- Guides a toy quadcopter's drop-in battery on to its plug, and keeps the battery and fingers off the circuit board.
- Millimetres from the aircraft's middle; z from the ground; nose −y.
- Board: top z 14.8, with low chips under the bay. 1.6 holes at (5.2, −17.4) and (−4.5, 20.0) take 1.4 × 6 screws into posts that begin at z 14.0.
- Battery's foot: at z 16.8 it is 11.4 wide, y −14.5 to 16.8, less a 0.8 chamfer all round, and it widens upward by 0.55° a side. Its upright corners are rounded by 1.3. Allowed play: 0.1 a side.
- Plug: 6.8 × 3.4 outside, with its two front corners bevelled by 1.2, at y 14.4, standing up to z 20.0.
- Motor sockets: inner faces at x ±7.15, around y ±6.5.
- Takes the battery's knocks in 1.5 m falls.
- One per aircraft, 200,000 a year.

The battery is pushed in blind, so the bay has to line it up before the pins meet. A tray 6.9 mm deep inside does this. Its inside has the foot's own 0.55° taper, and the mouth is widened by 0.25 mm as a lead-in.

Walls and floor are 0.8 to 0.9 mm of PP, which takes knocks without cracking. That keeps the outside within 13.5 mm, between the motor sockets.

The floor hangs 1.1 mm above the board to clear the chips. Two stand-offs and two small feet carry it at four points. The stand-offs' ears share the board's own screws, so the bay adds no fasteners; the 6 mm screws still reach 3.1 mm into the posts.

A hole in the floor clears the plug by 0.25 mm. The injection mould parts along the underside of floor and ears, with the tray in one half and the feet in the other.

The model, in FreeCAD:

```python
"""Battery bay."""

import FreeCAD as App
import Part
from FreeCAD import Vector
from math import cos, radians, sin, tan

THIN_WALL = 0.8
DRAFT = 0.7
SCREW_HOLE_D = 1.6
CASE_X = 5.95
CASE_FRONT = -14.7
CASE_BACK = 17.0
CASE_TOP = 30.5
POWER_Y = 14.4
POWER_W = 5.7
POWER_T = 2.3
POWER_KEY = 0.9
POWER_WALL = 0.55
BAY_PLAY = 0.1
BAY_Z, BAY_TOP, BAY_EAR_H, BAY_FEET = 15.9, 23.6, 1.0, [(-4.8, -14.0), (4.8, 16.4)]
BOARD_Z = 14.0
BOARD_T = 0.8
BOARD_SCREWS = [(5.2, -17.4), (-4.5, 20.0)]
BOARD_POST_D = 3.0
BOARD_TOP = BOARD_Z + BOARD_T


def pin(x, y, d, z0, z1, draft=DRAFT):
    """A round pin or boss of diameter d at z0, which narrows toward z1."""
    height = abs(z1 - z0)
    return Part.makeCone(d / 2, d / 2 - height * tan(radians(draft)), height, Vector(x, y, z0), Vector(0, 0, 1 if z1 > z0 else -1))


def rounded_rectangle(x0, x1, y0, y1, z, corner):
    """A closed outline at height z, with round corners."""
    centres = [(x1 - corner, y1 - corner), (x0 + corner, y1 - corner), (x0 + corner, y0 + corner), (x1 - corner, y0 + corner)]
    arcs = []
    for i, (x, y) in enumerate(centres):
        angles = [radians(90 * i + a) for a in (0, 45, 90)]
        arcs.append([Vector(x + corner * cos(a), y + corner * sin(a), z) for a in angles])
    edges = []
    for i, points in enumerate(arcs):
        edges.append(Part.Arc(*points).toShape())
        edges.append(Part.makeLine(points[2], arcs[(i + 1) % 4][0]))
    return Part.Wire(edges)


def rib(x0, x1, y0, y1, z0, z1, draft=DRAFT, corner=1.0):
    """A block of the given plan at z0, which narrows toward z1."""
    x0, x1 = sorted((x0, x1))
    y0, y1 = sorted((y0, y1))
    inset = abs(z1 - z0) * tan(radians(draft))
    start = rounded_rectangle(x0, x1, y0, y1, z0, corner)
    end = rounded_rectangle(x0 + inset, x1 - inset, y0 + inset, y1 - inset, z1, corner - inset)
    return Part.makeLoft([start, end], True, True)


def case_body(less, z0, z1, draft=DRAFT):
    """The battery's plan, smaller by less, from z0 to z1."""
    return rib(less - CASE_X, CASE_X - less, CASE_FRONT + less, CASE_BACK - less, z0, z1, draft, max(1.5 - less, 0.5))


def power_section(more=0.0):
    """The keyed outline of the nose of the battery's socket, which enters the plug, grown by more."""
    x, y = POWER_W / 2 + more, POWER_T / 2 + more
    key = POWER_KEY + 0.6 * more
    points = [(-x + key, -y), (x - key, -y), (x, -y + key), (x, y), (-x, y), (-x, -y + key), (-x + key, -y)]
    return Part.Face(Part.makePolygon([Vector(px, py, 0) for px, py in points]))


def make_battery_bay():
    """A tray that is screwed down with the board. It guides the battery's foot on to the plug, takes its knocks, and keeps it and fingers off the leads and the board."""
    floor, inside = BAY_Z + THIN_WALL, 0.1 - BAY_PLAY + (CASE_TOP - BAY_TOP) * tan(radians(0.55))
    bay = case_body(inside - THIN_WALL - 0.07, BAY_Z, BAY_TOP, 0.55)
    added, holes = [], []
    for x, y in BOARD_SCREWS:  # an ear on a stand-off for each screw
        way = 1 if y > 0 else -1
        added.append(rib(x - 2, x + 2, y + way * 2, y - way * 4.5, BAY_Z, BAY_Z + BAY_EAR_H, corner=1.9))
        added.append(pin(x, y, BOARD_POST_D + 0.3, BAY_Z, BOARD_TOP))
        holes.append(Part.makeCone(SCREW_HOLE_D / 2, SCREW_HOLE_D / 2 + 0.03, BAY_Z + BAY_EAR_H - BOARD_TOP, Vector(x, y, BOARD_TOP)))
    for x, y in BAY_FEET:
        added.append(pin(x, y, 1.2, BAY_Z, BOARD_TOP))
    bay = bay.multiFuse(added).removeSplitter()
    for hole in holes:
        bay = bay.cut(hole)
    bay = bay.cut(case_body(inside, BAY_TOP, floor, 0.55))
    bay = bay.cut(case_body(inside - 0.25, BAY_TOP, BAY_TOP - 0.6, 30))
    opening = power_section(POWER_WALL + 0.25).translated(Vector(0, POWER_Y, BAY_Z))
    bay = bay.cut(opening.extrude(Vector(0, 0, THIN_WALL)))
    return bay.removeSplitter()


result = make_battery_bay()
Part.show(result)
```
